The underside, nose wall and tail wall of a bomb disposal robot's hull. Heights are from the ground, sideways positions from the centre line, right positive.

- Fits between two side plates 470.5 mm apart and 1,500 mm long; their lower edges are at 75.
- Meets the top frames at 324 (nose) and 557 (tail).
- Each plate has a 22 mm shackle hole at both ends, 24 mm in from the end and at height 99. Shackles need these open.
- Carries 90 kg of batteries over the middle 272 mm of width and 700 mm of length, with threefold shocks.
- Nose: 18 mm sensors at ±70, 255; a 40 mm vent at -150, 283.
- Tail: 22 mm panel units at -140, 415; 160, 415; 100, 466; -180, 480; -135, 262. A 40 mm vent at 0, 520. M8 screws at ±113, 311.
- Mud, stones and rain. 12 a year.

Floor and end walls can be one sheet, which leaves no seam across the underside for stones to catch or water to enter. I laser-cut it from 3.04 mm S355, bend it and weld it to the side plates along its edges.

The batteries set the thickness. They load each millimetre of length with 883 N/700 mm = 1.26 N. Across the 470 mm span that bends the sheet to about 70 MPa at rest and 205 MPa in a threefold shock, below the 355 MPa yield.

Square lower corners would cover the shackle holes. Each corner is therefore a 70 × 70 mm chine made by two 45° bends, which passes 4.6 mm inside the edge of the hole. All four bends have a 10 mm inside radius.

The holes for sensors, panel units and vents are cut in the flat sheet, 0.3 mm over size. The M8 screws get 9 mm holes.

The part in CadQuery (millimetres):

```python
"""Belly. x runs toward the tail from a point 1017 behind the nose, y is the height from the ground, and z runs across from the centre line, left positive."""

import math
import cadquery as cq

THIN = 3.42
MEDIUM = 4.76
BEND_R = 10
CUT_PLAY = 0.3  # a turned piece in a laser-cut hole
CLEAR = {3: 3.4, 4: 4.5, 5: 5.5, 6: 6.6, 8: 9, 10: 11, 12: 13.5}
HULL_W = 480
INSIDE_W = HULL_W - 2 * MEDIUM
BELLY_T, FRAME_T = 3.04, THIN
NOSE_X = -1017
BROW_X = -369
TAIL_X = 483
BELLY_Z = 75
NOSE_Z = 327
TOP_Z = 493
BOX_Z = 560
CHINE = 70
FLOOR_Z = BELLY_Z + BELLY_T
NOSE_SLOPE = math.degrees(math.atan2(TOP_Z - NOSE_Z, BROW_X - NOSE_X))
BELLY_PATH = [(NOSE_X, NOSE_Z - FRAME_T * math.cos(math.radians(NOSE_SLOPE))), (NOSE_X, BELLY_Z + CHINE), (NOSE_X + CHINE, BELLY_Z), (TAIL_X - CHINE, BELLY_Z), (TAIL_X, BELLY_Z + CHINE), (TAIL_X, BOX_Z - FRAME_T)]
RANGER_AT = [(-70, 255), (70, 255)]  # sideways (right positive) and height, in the nose wall
STOP_AT, ISOLATOR_AT, CHARGE_AT = (-140, 415), (160, 415), (100, 466)  # sideways (right positive) and height, in the tail wall
ARMING_AT = (-180, 480)  # key switch of the tool circuit
RELEASE_AT = (-135, 262)
VENT_AT = (-150, 283)
FAN_AT = (0, 520)
VENT_D = 40
RANGER_D, PANEL_UNIT_D = 18, 22  # M18 x 1 sensors; 22 mm panel units to IEC 60947-5-1
BED_T = 12.7
BED_TOP = FLOOR_Z + BED_T
BUFFER_H = 30
PUMP_Z = BED_TOP + BUFFER_H
PUMP_EARS = [(-113, 190), (113, 190)]

# inner face of the sheet; every bend is 45 degrees
MITRE = BELLY_T * math.tan(math.radians(22.5))
INNER_PATH = [
    (NOSE_X + BELLY_T, BELLY_PATH[0][1]),
    (NOSE_X + BELLY_T, BELLY_Z + CHINE + MITRE),
    (NOSE_X + CHINE + MITRE, FLOOR_Z),
    (TAIL_X - CHINE - MITRE, FLOOR_Z),
    (TAIL_X - BELLY_T, BELLY_Z + CHINE + MITRE),
    (TAIL_X - BELLY_T, BELLY_PATH[-1][1]),
]


def at_corners(corners):
    """A test for the edges across the sheet that stand on corners (x, y)."""
    return lambda e: any(math.dist((e.Center().x, e.Center().y), c) < 0.1 for c in corners)


def holes(points, d, x, reach=40):
    """Cutters for through holes in the upright wall at x, at points (sideways, height)."""
    wall = cq.Plane(origin=(x - reach, 0, 0), xDir=(0, 0, -1), normal=(1, 0, 0))
    return cq.Workplane(wall).pushPoints(points).circle(d / 2).extrude(2 * reach)


belly = (
    cq.Workplane("XY")
    .workplane(offset=-INSIDE_W / 2)
    .polyline(BELLY_PATH + INNER_PATH[::-1])
    .close()
    .extrude(INSIDE_W)
)
belly = belly.edges("|Z").filter(at_corners(BELLY_PATH[1:-1])).fillet(BEND_R + BELLY_T)
belly = belly.edges("|Z").filter(at_corners(INNER_PATH[1:-1])).fillet(BEND_R)

belly = (
    belly.cut(holes(RANGER_AT, RANGER_D + CUT_PLAY, NOSE_X))
    .cut(holes([STOP_AT, ISOLATOR_AT, CHARGE_AT, ARMING_AT, RELEASE_AT], PANEL_UNIT_D + CUT_PLAY, TAIL_X))
    .cut(holes([VENT_AT], VENT_D + CUT_PLAY, NOSE_X))
    .cut(holes([FAN_AT], VENT_D + CUT_PLAY, TAIL_X))
    .cut(holes([(y, PUMP_Z + z) for y, z in PUMP_EARS], CLEAR[8], TAIL_X))
)

result = belly
```
